An automatic screwdriver picks up M2 screws by vacuum. The piece at the very end of its nozzle holds the screw by its head, and is changed when it wears or the screw size changes.

The screw's head is 3.5 mm across. A driver bit, 2 mm thick, runs down the middle and ends 15 mm below the nozzle's lower face. It must then stand 0.5 mm inside the head's recess. The nozzle offers an M8 thread 8 mm deep in that face. Vacuum is 0.4 bar below atmosphere and comes down round the bit, from a hose of 2.5 mm bore. A screw weighs well under 5 g. The tip should leave the operator a view of the hole. It rubs on screw heads all day, and is handled with ordinary spanners. First fit is 600 a year, plus spares.

The screw must seal the vacuum with its own head. So the mouth is 3.6 mm wide and 1.5 mm deep, and ends in a shoulder round a 2.9 mm throat. The tip reaches 16 mm below the nozzle's face. That puts the shoulder at 14.5 mm, and the bit, at 15 mm, stands 0.5 mm into the head. The suction on the throat's area is 6.6 mm² × 0.04 N/mm² = 0.26 N, five times the weight of 5 g.

Round the bit the throat leaves only 3.5 mm², less than the hose's 4.9. I keep it 1 mm long and open the bore above to 3.6 mm, which leaves 7 mm².

Outside, a cone narrows the 9 mm body to 5.4 mm, so that the hole stays in view. Flats 8 mm apart take a spanner. Behind the M8 thread, a relief lets the shoulder seat fully.

It is all round work, so I turn it from 303 stainless, which cuts cleanly and doesn't rust, then mill the flats and passivate.

CAD program (FreeCAD, mm):

```python
"""Nozzle tip."""

import FreeCAD as App
import Part
from FreeCAD import Vector

TIP_L = 16
TIP_FLATS = 8
TIP_FLATS_L = 14
TIP_BORE = 3.6
TIP_THROAT = 2.9
TIP_SEAT = 1.5
TIP_LAND = 1
TIP_OUTLINE = [(2.7, -TIP_L), (2.7, -12), (4.5, -8), (4.5, 0), (3.1, 0), (3.1, 2), (4, 2), (4, 5.2), (3.2, 6)]


def rod(d, z0, z1):
    return Part.makeCylinder(d / 2, z1 - z0, Vector(0, 0, z0))


def turned(profile):
    """The half section under a profile of (radius, height)."""
    corners = [(0, profile[0][1]), *profile, (0, profile[-1][1])]
    points = [Vector(r, 0, z) for r, z in corners]
    return Part.Face(Part.makePolygon(points + points[:1]))


top = TIP_OUTLINE[-1][1]

part = turned(TIP_OUTLINE).revolve(Vector(0, 0, 0), Vector(0, 0, 1), 360)
part = part.cut(rod(TIP_THROAT, -TIP_L - 1, top + 1))
part = part.cut(rod(TIP_BORE, -TIP_L, TIP_SEAT - TIP_L))
part = part.cut(rod(TIP_BORE, TIP_SEAT + TIP_LAND - TIP_L, top))
for x in (-TIP_FLATS, TIP_FLATS / 2):  # spanner flats
    part = part.cut(Part.makeBox(TIP_FLATS / 2, 2 * TIP_FLATS, TIP_FLATS_L, Vector(x, -TIP_FLATS, -TIP_L)))

result = part.removeSplitter()
Part.show(result)
```
